- Brings one wire's current to a circuit board and takes the clamping force of an M3.5 screw. Datum: the screw's axis at the surface of a plastic deck.
- Deck: 4.15 mm thick, with two through slots, 1 x 7.3 mm, centred 4.4 mm either side of the axis. For 1 mm inside each slot it is recessed 0.8 mm.
- Nut: caged flush with the deck, directly below.
- Board: top face 9.4 mm down, with a 2.2 mm plated hole 4.4 mm to one side. Tails end 3.4 mm below that face.
- Above: a 7.4 mm square washer presses on a lug or bare strands.
- Current: 3 A steady, 5 A for 10 s. Wire pull: 40 N, away from the soldered side.
- It must stay in the deck without the screw.
- 100,000 a year.

The screw should squeeze metal only, so the terminal is a bridge between washer and nut. Brass strip, 0.8 mm thick, conducts well, bends cleanly and takes solder once tinned. A progressive die makes it in one pass.

The top is 7.2 mm wide, almost the full washer, with a 3.7 mm hole. Both legs bend down at an inside radius of 0.8 mm, one thickness, into the deck's recesses. The short leg steadies the bridge; the long one runs to the board.

Barbs on both legs measure 7.6 mm across and bite 0.15 mm a side in the 7.3 mm slots, so no rivet is needed.

The long leg narrows to a 1.8 mm tail to enter the 2.2 mm hole. Its section is 1.44 mm², which makes 5 / 1.44 = 3.5 A/mm² at the short peak. The shoulder stops 0.6 mm above the board.

The part in OpenSCAD (millimetres):

```openscad
// Terminal.

$fn = 96;
eps = 0.01;

BARB = 0.2;  // on both edges of a leg; they bite into the ends of its slot
BARB_L = 0.8;
TAIL = 3.4;  // solder tails, below the board's top
DECK_H = 9.4;
TERMINAL_T = 0.8;
TERMINAL_W = 7.2;
TERMINAL_SPAN = 8.8;
TERMINAL_LEG = 4;
TERMINAL_TAIL = 1.8;
TERMINAL_SHOULDER = TAIL + 0.6;
TERMINAL_BARB = 2.6;
SCREW_HOLE = 3.7;

// Upright outline with two round upper corners.
module arch(width, bottom, top, r) {
    hull() {
        for (side = [-1, 1])
            translate([side * (width / 2 - r), top - r])
                circle(r);
        translate([-width / 2, bottom])
            square([width, top - r - bottom]);
    }
}

// Section of the bent strip, with a short leg on the left and a long one on the right.
module strip() {
    bottom = -DECK_H - TAIL;
    difference() {
        arch(TERMINAL_SPAN + TERMINAL_T, bottom, TERMINAL_T, 2 * TERMINAL_T);
        arch(TERMINAL_SPAN - TERMINAL_T, bottom - eps, 0, TERMINAL_T);
        translate([-TERMINAL_SPAN / 2 - TERMINAL_T, bottom - eps])
            square([2 * TERMINAL_T, -TERMINAL_T - TERMINAL_LEG - bottom + eps]);
    }
}

// Both barbs of a leg that is pushed in along -y; their backs lie on y = 0.
module barbs(width) {
    polygon([
        [-width / 2, -BARB_L],
        [width / 2, -BARB_L],
        [width / 2 + BARB, 0],
        [-width / 2 - BARB, 0]
    ]);
}

module terminal() {
    difference() {
        union() {
            rotate([90, 0, 0])
                linear_extrude(TERMINAL_W, center = true)
                    strip();
            for (side = [-1, 1])
                translate([side * TERMINAL_SPAN / 2, 0, -TERMINAL_BARB])
                    rotate([90, 0, 90])
                        linear_extrude(TERMINAL_T, center = true)
                            barbs(TERMINAL_W);
        }
        // shoulders beside the solder tail
        for (side = [-1, 1])
            translate([TERMINAL_SPAN / 2 - TERMINAL_T,
                       side * (TERMINAL_W + TERMINAL_TAIL) / 2 - TERMINAL_W / 2,
                       -DECK_H - TAIL - eps])
                cube([2 * TERMINAL_T, TERMINAL_W, TERMINAL_SHOULDER + eps]);
        // screw hole
        translate([0, 0, -eps])
            cylinder(h = TERMINAL_T + 2 * eps, r = SCREW_HOLE / 2);
    }
}

terminal();
```
